- Main arm of the bail in a snap-action switch. It takes the operator's push, compresses a spring past dead centre, then passes the spring's throw to the rotor.
- Datum: rotor axis; y = 0 at the outer face of the frame it runs beside.
- It swings freely, 45° each way, on a 9.8 mm journal.
- Three 8 mm steel pins are fixed to it, in one line through the axis: a bail rod 28 mm above, running inwards; a drive pin 41 mm above, running outwards; a crank pin 30 mm below.
- The spring pushes the crank pin towards the axis with up to 361 N, at y = 18.5.
- With a stuck switch, the lever pushes the drive pin sideways with 220 N at y = 27.
- Room: a washer on the spring begins at y = 6.5. A plate passes 49.5 mm above the axis.
- Greased, indoors. Build rate: 1,500 a year.

The spring pushes beside the arm, not in line with it, and that sets the thickness. At dead centre, 361 N acts 16 mm from the arm's middle plane and bends it flatwise with 5.8 N m. Across a section 16 x 4 mm that is 135 MPa, well inside S355.

All three pins lie on one line, so the arm is a straight flat bar. It is laser cut, with no bends. The pins are welded into 8.2 mm holes, whose 0.2 mm of play lets a jig set them square.

The arm is 16 mm wide from the crank pin to the bail rod and 13 mm at the drive pin. The narrower end finishes 47.5 mm from the axis and leaves 2 mm under the plate that passes above. The bail rod is only 13 mm from the drive pin, so twist from the lever's push soon reaches it.

A 26 mm hub surrounds the 10 mm pivot hole and leaves 8 mm of metal all round.

CAD program (FreeCAD, mm):

```python
"""Drive arm. Here y = 0 is its inner face, which runs 0.5 mm clear of the frame, at y = 0.5 from the brief's datum."""

import FreeCAD as App
import Part
from FreeCAD import Vector

HEAVY = 4
PLAY = 0.2
PIVOT_D = 10
PIN_D = 8
WELD_HOLE = PIN_D + PLAY  # for pins that are welded in, held in a jig
ROD_R = 28
PIN_R = 41
CRANK_R = 30
Y = Vector(0, 1, 0)


def slot(z1, z2, width):
    """Upright bar with round ends centred at z1 and z2."""
    r = width / 2
    wire = Part.Wire([
        Part.LineSegment(Vector(r, 0, z1), Vector(r, 0, z2)).toShape(),
        Part.Arc(Vector(r, 0, z2), Vector(0, 0, z2 + r), Vector(-r, 0, z2)).toShape(),
        Part.LineSegment(Vector(-r, 0, z2), Vector(-r, 0, z1)).toShape(),
        Part.Arc(Vector(-r, 0, z1), Vector(0, 0, z1 - r), Vector(r, 0, z1)).toShape(),
    ])
    return Part.Face(wire).extrude(Y * HEAVY)


# the hub's seam is turned to +z, inside the bars
hub = Part.makeCylinder(13, HEAVY, Vector(0, 0, 0), Y)
hub.rotate(Vector(0, 0, 0), Y, -90)

p = hub.multiFuse([slot(0, PIN_R, 13), slot(-CRANK_R, ROD_R, 16)]).removeSplitter()

p = p.cut(Part.makeCylinder(PIVOT_D / 2, HEAVY, Vector(0, 0, 0), Y))
for z in (PIN_R, ROD_R, -CRANK_R):
    p = p.cut(Part.makeCylinder(WELD_HOLE / 2, HEAVY, Vector(0, 0, z), Y))

result = p
Part.show(result)
```
